In curves, a rail robot's driven wheel has to shift sideways on its shaft, and this part is what it slides on. It sits on a 12 mm shaft, clamped between a driver disc and a belt pulley 63 mm apart. With the disc's face as datum, the wheel's 34 mm long hub is centred at 27 mm and moves 10 mm each way. The disc stops it at one end; this part must stop it at the other. The hub has two dry polymer bushes, 20 mm bore, 23 mm outside and 15 mm long. From 56 to 59 mm a felt ring of 19.2 mm bore grips the part, beside a 24 mm wide slot that it passes through. The wheel loads it with up to 156 N, in indoor dust without grease; 100 a year.

Dry polymer bushes want a smooth, rust-free partner, so the sleeve is turned from 303 stainless bar. Its sliding length is 54 mm: the 34 mm hub plus 20 mm of travel. At 19.94 mm it leaves 0.06 mm of play in the bushes. They see only 156 / (2 × 15 × 20) = 0.26 MPa on average.

A collar, 2 mm thick, ends the travel. It is 30 mm in diameter, so it meets the hub's metal outside the 23 mm bushes and can't drive them inward.

Beyond the collar, 7 mm at a full 20 mm diameter stretches the felt ring tight and passes the slot with 2 mm to spare each side.

The bore is reamed to 12.02 mm, and both end faces are square to it, because the sleeve also passes the clamping force from driver to pulley. One piece does the work of slide, stop and spacer.

The part in build123d (millimetres):

```python
"""Drive sleeve."""

from build123d import *

B6001 = (12, 28, 8)
LEAD_IN = 0.5
GAUGE = 320
DRIVE_FLOAT, DRIVE_HUB_L, SLEEVE_D, SLEEVE_PLAY, SLEEVE_COLLAR = 10, 34, 20, 0.06, (30, 2)
PULLEY_X = -124
DRIVE_END = -GAUGE / 2 - DRIVE_HUB_L / 2 - DRIVE_FLOAT


def half_section(*corners):
    """Sketch of a turned piece: (diameter, z) or (diameter, z, chamfer) round its half section."""
    points = []
    for k, (d, z, *edge) in enumerate(corners):
        here = Vector(d / 2, z)
        beside = [Vector(c[0] / 2, c[1]) for c in (corners[k - 1], corners[(k + 1) % len(corners)])]
        points += [here + (p - here).normalized() * edge[0] for p in beside] if edge else [here]
    with BuildSketch(Plane.XZ) as section:
        Polygon(*points, align=None)
    return section.sketch


bore, d, length = B6001[0] + 0.02, SLEEVE_D - SLEEVE_PLAY, PULLEY_X - DRIVE_END
way, (collar_d, collar_t) = DRIVE_HUB_L + 2 * DRIVE_FLOAT, SLEEVE_COLLAR
with BuildPart() as part:
    revolve(half_section((bore, 0, LEAD_IN), (d, 0, LEAD_IN), (d, way), (collar_d, way), (collar_d, way + collar_t), (SLEEVE_D, way + collar_t), (SLEEVE_D, length, LEAD_IN), (bore, length, LEAD_IN)), Axis.Z)

result = part.part
```
